A relief valve's main poppet needs a guide and a seat that outlast the iron body around them. This part provides both. Heights count from its lower end.

- Body: 24 mm bore from 0 to 9 mm, ring-shaped return room from 10 to 23 mm, 26 mm bore from 23 to 39 mm. Inserted from above.
- Pump oil enters from below through a 14 mm hole; the chamber above the poppet holds nearly the same pressure.
- Housing: 26.1 mm recess with its floor at 42 mm. The sleeve centres the housing but must not carry it.
- Poppet: 17.986 mm in diameter, 28.2 mm long, with a 17.6 mm sealing edge that stands at 9.8 mm when shut. It lifts 4 mm.
- Pass 80 L/min to the return room.
- 315 bar inside, with the return room at zero in the worst case; no leak past either bore.
- 3,000 a year.

The sealing edge strikes the seat at every pressure peak, so the sleeve is turned from 16MnCr5 and case-hardened. Guide and seat are then ground in one holding to keep them in line.

The seat is a 45° cone from 14 to 18 mm. Above it a 20 mm recess, 10 mm high, collects the oil all round and feeds four 8 mm windows. Together they open 201 mm² and lie wholly within the return room.

Each land has a groove for a 2 mm O-ring and a back-up ring on the return side. The wall is thinnest under pressure at the upper groove: 23 mm outside, 18 mm inside. With 315 bar inside and none outside, it sees 31.5 x (11.5² + 9²)/(11.5² - 9²) = 131 MPa.

The length is 41.9 mm, which leaves 0.1 mm below the housing's floor. The top still enters the recess by 2.9 mm and centres it.

CAD program (build123d, mm):

```python
"""Sleeve."""

from build123d import *

EDGE = 0.5
GLAND_DEPTH = 1.5
GLAND_W = 2.7
SLIP = 0.04
BACKUP_W = 1.4
PORT_D = 14
BODY_H = 56
SLEEVE_Z, SLEEVE_D, SLEEVE_NOSE_D, SLEEVE_STEP, END_PLAY = 17, 26, 24, 23, 0.1  # the housing seats on the body, not on the sleeve
REGISTER_H = 3
SLEEVE_L = BODY_H + REGISTER_H - SLEEVE_Z - END_PLAY
SLEEVE_GLANDS = [(SLEEVE_NOSE_D, 3.3, 1), (SLEEVE_D, 32, -1)]  # bore, middle of the O-ring, side of the back-up ring
POPPET_D = 18
SEAT_H, RECESS_D, RECESS_H, WINDOW_D, WINDOWS = 10, 20, 10, 8, 4


def barrel(d, z0, z1, edge=EDGE):
    """Outline of a cylinder with both edges broken."""
    return [(d / 2 - edge, z0), (d / 2, z0 + edge), (d / 2, z1 - edge), (d / 2 - edge, z1)]


def steps(z, *rows):
    """Outline of stepped cylinders from z, a row (diameter, up to) each."""
    return [point for (d, end), start in zip(rows, [z, *(row[1] for row in rows)]) for point in ((d / 2, start), (d / 2, end))]


def gland(d, z, side):
    """Root diameter, middle and width of the groove for an O-ring and its back-up ring."""
    return d - 2 * GLAND_DEPTH, z + side * BACKUP_W / 2, GLAND_W + abs(side) * BACKUP_W


SLEEVE_OUT = [(SLEEVE_NOSE_D / 2 - EDGE, 0), ((SLEEVE_NOSE_D - SLIP) / 2, 1), ((SLEEVE_NOSE_D - SLIP) / 2, SLEEVE_STEP), *barrel(SLEEVE_D - SLIP, SLEEVE_STEP + 2, SLEEVE_L)[1:]]
SLEEVE_IN = [*steps(0, (PORT_D, SEAT_H - (POPPET_D - PORT_D) / 2)), *steps(SEAT_H, (POPPET_D, SLEEVE_L - 1.5)), (POPPET_D / 2 + 0.4, SLEEVE_L)]
RIGHT = Rot(Y=90)


def rounded(corners, plane=Plane.XY):
    """A face through corners (u, v) or (u, v, radius)."""
    with BuildSketch(plane) as sketch:
        Polygon(*[corner[:2] for corner in corners], align=None)
        for u, v, *radius in corners:
            if radius:
                fillet(sketch.vertices().sort_by_distance((u, v, 0))[0], *radius)
    return sketch.sketch


def turned(outside, inside=None):
    """The half section between two outlines."""
    return rounded([*outside, *(inside or [(0, outside[0][1]), (0, outside[-1][1])])[::-1]], Plane.XZ)


def groove(root, z, width):
    """Cuts a groove round the z axis."""
    revolve(rounded([*steps(z - width / 2, (root, z + width / 2)), *steps(z + width / 2, (2 * root, z - width / 2))], Plane.XZ), mode=Mode.SUBTRACT)


with BuildPart() as sleeve:
    revolve(turned(SLEEVE_OUT, SLEEVE_IN))
    for row in SLEEVE_GLANDS:
        groove(*gland(*row))
    with Locations((0, 0, SEAT_H + RECESS_H / 2)):
        Cylinder(RECESS_D / 2, RECESS_H, mode=Mode.SUBTRACT)
        with PolarLocations(SLEEVE_D / 2, WINDOWS), Locations(RIGHT):
            Hole(WINDOW_D / 2, WINDOW_D)

result = sleeve.part
```
